- Two of these finish the upper outer corners of a toy car's grille. Two more are the contact faces of buffers that stop the bumper's wings.
- Mates with a single stud, 4.8 mm in diameter and 1.7 mm high; its axis is the datum.
- Neighbouring tiles may begin 4.1 mm from that axis on the two inner sides.
- Height in the block system: 3.2 mm.
- The outer corner must look clearly rounded, and no fixing may show on the front.
- Load on the buffers: up to 50 N when the car's corner is pushed. The wing leans about 14° to the face, so it bears on some 2.4 mm of the straight outer edge, beside the rounded corner.
- It must pull off by hand and grip again after many rebuilds.
- Dry use, indoors and out; 240,000 a year.

One stud must hold the tile, so I give it a closed round socket of 4.74 mm, 0.06 mm under the stud. At 2.1 mm deep it clears the stud's top by 0.4 mm, so the tile seats on its rim. The skin above is 1.1 mm.

The plan is 7.8 mm square with one corner rounded to 5.2 mm. That radius leaves about 1.0 mm of wall outside the socket on the diagonal. A full quarter round of 7.8 mm would pass 2.29 mm from the stud's axis and cut into the socket's 2.37 mm radius.

A push on the buffer lands on the outer edge and runs down the wall below it, which is at least 1.5 mm thick: 50 N over 2.4 × 1.5 = 3.6 mm² is 14 MPa, and ABS yields at about 40 MPa. The sharp edge itself gives way until it has a land about 0.5 mm wide, which flattens it by some 0.1 mm; the buffer still works. The part is moulded in ABS with a polished cavity, and the core forms the socket. The gate sits on a flat side next to the rounded corner, away from the visible face.

The model, in CadQuery:

```python
"""Corner tile. Rounded at its +x, +y corner."""

import cadquery as cq

PITCH = 8.0
PLAY = 0.2  # between neighbouring blocks
SNUG = 0.06  # interference of the stud in the round socket
DRAFT = 0.6
BEAM_THICK = PITCH - PLAY
STUD = 4.8
PLATE = 3.2
SKIN = 1.1  # top of a plate or tile
CORNER_TILE_RADIUS = 5.2

socket = cq.Workplane("XY").circle((STUD - SNUG) / 2).extrude(PLATE - SKIN)

tile = (
    cq.Workplane("XY")
    .rect(BEAM_THICK, BEAM_THICK)
    .extrude(PLATE, taper=DRAFT)
    .edges(cq.selectors.NearestToPointSelector((BEAM_THICK / 2, BEAM_THICK / 2, PLATE / 2)))
    .fillet(CORNER_TILE_RADIUS)
    .cut(socket)
)

result = tile
```
